A small spring-applied brake holds the motor of a delivery robot. Its friction disc needs a hard, flat face to rub on, because the motor housing behind it is anodised aluminium and would wear.

- Seat: the flat end of the housing, with three M3 threads on a 40 mm circle. The brake's long screws pass through this part into them.
- The rubbing face must lie 3.9 mm beyond the housing's end, where the shaft's key begins.
- The friction disc is 33 mm in diameter and the brake's body 46 mm.
- A 7 mm shaft turns in the middle and must not touch.
- An encoder cap with a 60 mm bore encloses everything.
- Brake torque is 0.5 N m. It mostly holds at standstill, and now and then it stops the robot.
- Dry, with some lining dust.
- 200 a year are needed.

A flat steel washer does this job. I cut it by laser from 5 mm S235, which wears far better under a lining than the aluminium behind it. Sheet as rolled is neither flat nor smooth enough to rub on, so one face is turned down and then ground. Taking off about 1.1 mm in all brings the plate to the 3.9 mm that the shaft's key asks for. Sheet of 4 mm can come 0.2 mm thin, and would then leave nothing to grind.

The outside is 50 mm. That supports the whole 46 mm brake body and leaves 5 mm to the encoder cap all round. The hole of 16 mm keeps 4.5 mm clear of the shaft and leaves a rubbing ring from 16 to 33 mm, about 650 mm².

Three 3.4 mm holes on the 40 mm circle let the brake's own screws through, so the plate needs no fixings. They lie outside the friction disc, and they also keep the plate from turning.

The part in FreeCAD (millimetres):

```python
"""Brake plate. The ground steel face that the brake's disc rubs on."""

import math

import FreeCAD as App
import Part
from FreeCAD import Vector

BRAKE_PLATE_T = 3.9
BRAKE_D = 46
BRAKE_PCD = 40


def polar(radius, angle):
    return radius * math.cos(math.radians(angle)), radius * math.sin(math.radians(angle))


def circle_of(diameter, count, start=0):
    return [polar(diameter / 2, start + 360 * k / count) for k in range(count)]


def plate(outline, thickness, *holes):
    """An outline's solid less round holes, given as (diameter, places)."""
    cutters = [
        Part.makeCylinder(diameter / 2, thickness + 2, Vector(x, y, -1))
        for diameter, places in holes
        for x, y in places
    ]
    return outline.extrude(Vector(0, 0, thickness)).cut(cutters)


t = BRAKE_PLATE_T

outline = Part.Face(Part.Wire(Part.makeCircle(BRAKE_D / 2 + 2)))

result = plate(outline, t, (16, [(0, 0)]), (3.4, circle_of(BRAKE_PCD, 3, -90)))
Part.show(result)
```
